- Keeps air from slipping past the fine filter of an air cleaner.
- The filter slides in level, by hand. Its frame is 222 × 199 mm with a 10 mm rim round a 202 × 179 mm opening, and a sloped leading edge.
- A fixed metal seat lies 7 mm above the frame, with the same opening. The seal stays on the seat when the filter is drawn.
- Side walls stand 224 mm apart, front and back walls 200 mm. Air must not pass along them either.
- Drawing the filter should take less than 35 N; its runners and a slippery face both have a friction of about 0.3.
- 300 a year, in room air.

The pull limits the squeeze. The frame's rim has 222 × 199 - 202 × 179 = 8,020 mm². Foam that presses with 5 kPa puts 40 N on it. With friction of 0.3 above and on the runners below, the filter draws at 40 × 0.3 × 2 = 24 N. A foam twice as firm would ask 48 N.

So I take soft EPDM foam with a slip film, 10 mm thick, squeezed to 7. The 3 mm of squeeze takes up a frame that isn't quite flat.

It is one closed frame, cut from sheet on a steel-rule die, so there are no corner joints to leak. The opening is 202 × 179 mm, to match the filter's. Outside it measures 227 × 202 mm, 3 and 2 mm more than the space between the walls, so its edge presses on all four. It is bonded to the seat.

CAD program (CadQuery, mm):

```python
"""Filter seal. Soft semi-closed EPDM foam (5 kPa) with a slip film: 40 N on the fine filter's rim, 24 N to draw it. Its edge presses on the side, front and back walls."""

import cadquery as cq

CARD_D = 199
FILTER_W = 222
FILTER_RIM = 10
SEAL_T = 10
SEAL_SIZES = (FILTER_W + 5, CARD_D + 3), (FILTER_W - 2 * FILTER_RIM, CARD_D - 2 * FILTER_RIM)

seal = (
    cq.Workplane("XY")
    .rect(*SEAL_SIZES[0])
    .rect(*SEAL_SIZES[1])
    .extrude(SEAL_T)
    .edges("|Z")
    .fillet(3)
)

result = seal
```
